To hang or move a 25 kg charging dock, a person takes hold of both its ends, so each hand lifts about 125 N; this part is the handhold. Each end wall is 2 mm painted steel with an opening of 86 × 26 mm and 6 mm corners, centred 580 mm above the floor. Inside there are 40 mm of free depth. The cabinet also holds a 600 W mains charger, so no finger may get through and plastics must not feed a fire. Nothing may stand out far enough to catch a passing trolley. The yearly need is 4,000.

Fingers need a pocket that is closed behind, since there is mains inside. I mould it in ABS of grade V0 with 2 mm walls.

The pocket is 80 × 20 mm just inside the mouth and 24 mm deep, enough for the ends of four fingers. Its walls lean 1.5 degrees so that it draws from the mould, and its inner floor edge is rounded by 1 mm. Each of four fingers presses on the edge of the mouth with about 30 N when the dock is lifted, and a square edge would cut into them. So it has a 1.5 mm round all the way along, which opens the mouth to 83 × 23 mm at its face.

A flange of 96 × 36 mm laps the steel by 5 mm all round, hides the cut edge and stands only 2 mm proud. The body is 84 × 24 mm, 1 mm smaller than the opening on each side. A 1 mm round at the root of the flange fills that gap and centres the piece while it is glued. When someone lifts, the glue carries the weight alone: the upper wall stands 1 mm clear of the steel edge, and the round meets that edge only where it runs out flat into the flange. 125 N on the lap's 1,200 mm² is 0.1 MPa of shear, and fingertips at the very back of the pocket, 22 mm behind the glue, add a pull of 0.2 MPa at its upper edge. A structural adhesive on sound paint holds several times that; foam tape would not do.

CAD program (CadQuery, mm):

```python
"""Dock grip. The origin is the centre of the opening, on the steel's outer face; x is level, y upright, and z points out of the dock."""

import math
import cadquery as cq

GRAB_W = 96
GRAB_H = 36


def rounded(w, l, r):
    return cq.Sketch().rect(w, l).vertices().fillet(r)


def tapered(w, l, r, z0, z1, draft):
    """A block with round corners, w by l at z0, that narrows toward z1."""
    less = abs(z1 - z0) * math.tan(math.radians(draft))
    end = rounded(w - 2 * less, l - 2 * less, r - less).moved(cq.Location(cq.Vector(0, 0, z1 - z0)))
    return cq.Workplane("XY", origin=(0, 0, z0)).placeSketch(rounded(w, l, r), end).loft(ruled=True)


RECESS_LAP, RECESS_R = 6, 1  # flange of a recess; its inside corners. The round at the flange's root centres it in the cabinet


def recess_body(w, h, r, depth, wall=0.0):
    """A pocket behind a wall of the dock: its outside, or with wall the hollow."""
    body = tapered(w - 2 * (RECESS_LAP + wall), h - 2 * (RECESS_LAP + wall), r - wall, 1 + 2 * bool(wall), wall - depth, draft=1.5)
    return body.faces("<Z").edges().fillet(RECESS_R + 2 - wall)


GRAB_DEPTH = 24
GRAB_R = 5
MOUTH_R = 1.5  # the fingers carry the dock on this edge
w = GRAB_W
h = GRAB_H
r = GRAB_R
depth = GRAB_DEPTH

# half the width and height of a box that holds the pocket's edges but not the flange's
x = w / 2 - RECESS_LAP / 2
y = h / 2 - RECESS_LAP / 2

pocket = (
    cq.Workplane("XY")
    .box(w, h, 2, centered=(True, True, False))
    .edges("|Z")
    .fillet(r + 2)
    .union(recess_body(w, h, r, depth))
    .edges(cq.selectors.BoxSelector((-x, -y, -0.5), (x, y, 0.5), boundingbox=True))
    .fillet(RECESS_R)
    .cut(recess_body(w, h, r, depth, 2))
    .edges(cq.selectors.BoxSelector((-x, -y, 1.5), (x, y, 2.5), boundingbox=True))
    .fillet(MOUTH_R)
)

result = pocket
```
